Inside a landing gear's shock strut, something must stop the piston before it slides out too far. Design that stop. Heights are from the top face of the lower bearing.

- The lower bearing is a bronze ring with a counterbore 249.5 mm across and 15 mm deep in its top. The stop stands in it and must stay there.
- The upper bearing travels with the piston. Its flat underside, 208 to 260 mm across, must come to rest at 653 mm.
- The piston, 229.9 mm in diameter, slides through the middle. The cylinder's bore is 260 mm.
- Oil fills the space on both sides and must move freely.
- Load: 145 kN of gas force at rest; allow three times that when the strut snaps open.
- 40 a year.

A plain tube does the job. One of 250 mm outside with an 8 mm wall leaves 2 mm to the piston and 5 mm to the cylinder, so it touches neither and oil passes on both sides.

Its length is 653 + 15 = 668 mm, from the counterbore's floor to the stop. The lowest 18 mm is ground to 249.6 mm, for a 0.1 mm press fit in the bearing. That end is also the weakest section, with 5,925 mm². The gas force gives 24 MPa there, and a snatch of three times as much 73 MPa.

42CrMo4 tube carries that without hardening. But rolled tube of 250 x 8 mm can't be used as it comes. Its outside may be 2.5 mm under size and its wall 1 mm too thick, which leaves a bore of 229.5 mm, too tight for the piston, and too little metal for the ground seat. So the tube is turned and bored from 273 x 25 mm tube, with both ends faced square, then ground at one end and blackened, and the oil keeps it from rusting.

The part in FreeCAD (millimetres):

```python
"""Spacer tube. z = 0 is its foot on the counterbore's floor, 15 mm below the lower bearing's top face."""

import FreeCAD as App
import Part
from FreeCAD import Vector

TIGHT = 0.1
TYRE_R = 585
FORK_TOP = 340
SHOE_Z = 1655
SHOE_FLOAT = 3
STROKE = 450
TO_CLOSE = 30
MOUTH_Z = TYRE_R + FORK_TOP + TO_CLOSE
SEAT_TOP = 215
SPACER_D = 250
SPACER_WALL = 8
SPACER_SEAT = (249.5, 15)
SPACER_L = TYRE_R + SHOE_Z + SHOE_FLOAT - MOUTH_Z - (STROKE - TO_CLOSE) - SEAT_TOP + SPACER_SEAT[1]


seat_h = SPACER_SEAT[1] + 3
seat = Part.makeCylinder((SPACER_SEAT[0] + TIGHT) / 2, seat_h)
tube = Part.makeCylinder(SPACER_D / 2, SPACER_L - seat_h, Vector(0, 0, seat_h))
bore = Part.makeCylinder(SPACER_D / 2 - SPACER_WALL, SPACER_L)

result = seat.fuse(tube).cut(bore)
Part.show(result)
```
